A trough of 8 mm plate carries a slewing arm on four M16 bolts through its floor. The floor needs stiffening across the trough, close to the bolts.

- Datum: middle of the trough, top of its floor.
- Uprights' inner faces: 157 mm either side; they rise 72 mm above the floor. Inside bend radius 15 mm.
- Bolts: 70.7 mm either side of the middle, both along and across the trough. Heads are 28 mm over corners and need a socket.
- Places: four, centred 46 and 96 mm from the middle along the trough, one on each side of each bolt row.
- Load: 2.2 kN m of tilting moment across the trough, shared by all four.
- Permanent joint; the trough is steel. 240 a year.

A flat blank does this job: 6 mm S355, laser-cut, with no bend or machining. It is 313 mm long, so its ends come within 0.5 mm of both uprights and can be welded to them as well as to the floor. At the full 314 mm it would have no play between them, and a folded trough can easily come out half a millimetre narrow; the rib then wouldn't go in. The welds bridge the 0.5 mm at each end.

The uprights react with 2.2 kN m / 0.314 m = 7.0 kN. At the bolts, 86 mm further in, the moment is 0.60 kN m. Four ribs 55 mm high have 12,100 mm³ together, which gives 50 MPa with the floor's help left out. At that height they also stay 17 mm below the uprights' edges.

The lower corners are cut off at 15 mm. The cut clears the inside bend by 4.7 mm at its middle, so the rib sits down on the floor and does not ride on the radius. At 6 mm thick, two ribs leave 44 mm between them for a socket on the bolt heads.

The part in OpenSCAD (millimetres):

```openscad
/*
Bridge rib. Welded across the trough; leads the arm's moment into both its uprights.

Drawn lying: x runs across the trough from its middle, y is the height above its floor, z the rib's thickness.
*/

$fn = 96;

BRIDGE_W = 330;
BRIDGE_T = 8;
BRIDGE_R = 15;
RIB_H = 55;
RIB_T = 6;
RIB_PLAY = 0.5;  // at each end, for a trough that is folded narrow; the welds bridge it

// A whole outline from its +x half.
function mirrored(half) = concat(
    half,
    [for (i = [len(half) - 1 : -1 : 0]) [-half[i][0], half[i][1]]]
);

x = BRIDGE_W / 2 - BRIDGE_T - RIB_PLAY;

module rib() {
    linear_extrude(height = RIB_T)
        polygon(mirrored([[x - BRIDGE_R, 0], [x, BRIDGE_R], [x, RIB_H]]));
}

rib();
```
